Shield gas has to reach the weld of a laser head through a short rigid nozzle. Design that nozzle.

A clamp on the head holds it in a 10.1 mm hole, 20 long, with a screw from the side at mid-length. Take the middle of that hole as zero. Its axis slopes at 29° to the laser beam and meets it at the focus, 103 mm further on. The outlet should come within about 35 mm of the focus, but no metal may be nearer than 10 mm to the beam's axis.

At the other end a push-in hose fitting screws in: M7 x 1, thread 5.5 mm long, 10 mm across flats. The outlet sees spatter and reflected laser light all day. One per head, 400 a year, plus spares.

Copper suits the outlet: it carries heat away to the clamp, reflects much of the stray light, and spatter hardly sticks to it.

The pipe reaches from -22 to 70. That puts the outlet 33 mm from the focus. Its centre is then 16 mm from the beam's axis, and its near edge about 12.5. The last 15 mm are turned down from 10 to 8 mm, which gains 0.9 mm of that clearance.

Thick-walled tube of 10 x 6 fits the clamp as bought, and its 6 mm bore is the tapping size for M7 x 1. So the fitting's thread is cut straight into the end, 8 deep, with 1.5 mm of wall outside it. The thread stops at -14, 4 mm short of the clamp, so the hole's edge doesn't bear on the thinned wall.

The rest is lathe work: face, step, chamfer and tap. It has no coating.

CAD program (FreeCAD, mm):

```python
"""Gas pipe."""

import FreeCAD as App
import Part
from FreeCAD import Vector

LEAD_IN = 0.5
GAS_PIPE_SHAPE = [(10, -22, 55), (8, 55, 70)], [(6, -22, 70)]  # aims at the focus, 200 under the lens, and ends clear of the beam
GAS_PORT_AT = Vector(0, 0, GAS_PIPE_SHAPE[0][0][1])
GAS_PORT = 7
GAS_PORT_DEPTH = 8

(body_d, foot, step), (tip_d, _, top) = GAS_PIPE_SHAPE[0]
corners = [
    (0, foot),
    (body_d / 2 - LEAD_IN, foot),
    (body_d / 2, foot + LEAD_IN),
    (body_d / 2, step),
    (tip_d / 2, step),
    (tip_d / 2, top - LEAD_IN),
    (tip_d / 2 - LEAD_IN, top),
    (0, top),
    (0, foot),
]
profile = Part.Face(Part.makePolygon([Vector(r, 0, z) for r, z in corners]))
pipe = profile.revolve(Vector(0, 0, 0), Vector(0, 0, 1), 360)

for d, start, end in GAS_PIPE_SHAPE[1]:
    pipe = pipe.cut(Part.makeCylinder(d / 2, end - start, Vector(0, 0, start)))
pipe = pipe.cut(Part.makeCylinder(GAS_PORT / 2, GAS_PORT_DEPTH, GAS_PORT_AT))

result = pipe.removeSplitter()
Part.show(result)
```
